We need a bearing for the two gear shafts of a small toy gearbox, 120,000 a year. Pupils swap the shafts between two positions, so every bearing must take either one: a steel hexagon 3 mm across flats (3.46 over its corners), or a round steel pin of 3.5 mm.

Measured from the middle of the gearbox, each ABS case wall has a round boss that runs from 9.0 mm (inner face, 7 mm across) to 12.5 mm (outer face, 7.5 mm across). Its hole is yours to size, but leave at least 1 mm of plastic round it. The gears on the shafts end at 8.4 to 8.45 mm and may rub on your part. A crank hub turns from 12.75 mm outward.

The hexagon runs at 525 rpm, lightly greased. When the toy lands on one foot, a bearing sees about 30 N. Once fitted it stays in for good.

Hexagon corners would scrape a plastic hole, so the bearing is brass. At 120,000 a year cold heading suits it: the flange is upset, the bore extruded and its web pierced, with almost no waste.

The 3.6 mm bore leaves 0.14 mm over the hexagon's corners and 0.1 mm on the pin, so one piece serves both. It is 4 mm long. A 30 N landing comes in through the cranks, which sit on the hexagon, so one or two of its corners take it. The average over the bore, 30 / (3.46 x 4) = 2 MPa, says little here: a single corner presses with 30 / 4 = 7.5 N per mm of length. Even if it is rounded to 0.2 mm, that makes about 900 MPa at the line of contact (Hertz), enough to mark the brass. The corners will bed in, but how fast the bore then wears is open: run greased gearboxes through repeated landings and measure their bores before the heading tools are ordered.

The body is 4.6 mm across, pressed into a hole 0.07 mm smaller, and leaves about 1.2 mm of plastic round the hole. It ends flush with the boss, 0.25 mm short of the crank hub. The flange, 6 mm across and 0.5 mm thick, lies on the inside. There it gives the gears a brass face to rub on, at most 0.1 mm from their ends, and the gears keep the eyelet from working inward. Rounded edges help it into the hole and the shaft into the bore.

The model, in CadQuery:

```python
"""Eyelet."""

import cadquery as cq

SHAFT_BORE = 3.6  # runs on the hexagon's corners and on the gear pin
BEARING_IN = 8.5
BEARING_OUT = 12.5
EYELET_D, EYELET_FLANGE_D, EYELET_FLANGE = 4.6, 6, 0.5
EYELET_SEAT = BEARING_IN + EYELET_FLANGE  # the flange lies inside, where the gears keep it in


def make_eyelet():
    """z inward from under the flange."""
    inner, outer = cq.selectors.RadiusNthSelector(0), cq.selectors.RadiusNthSelector(-1)
    return (
        cq.Workplane("XY")
        .circle(EYELET_FLANGE_D / 2)
        .extrude(EYELET_FLANGE)
        .faces("<Z")
        .workplane()
        .circle(EYELET_D / 2)
        .extrude(BEARING_OUT - EYELET_SEAT)
        .faces(">Z")
        .workplane()
        .hole(SHAFT_BORE)
        .faces("<Z")
        .edges(outer)
        .fillet(0.2)
        .faces(">Z")
        .edges(outer)
        .fillet(0.2)
        .faces(">Z")
        .edges(inner)
        .fillet(0.3)
    )


result = make_eyelet()
```
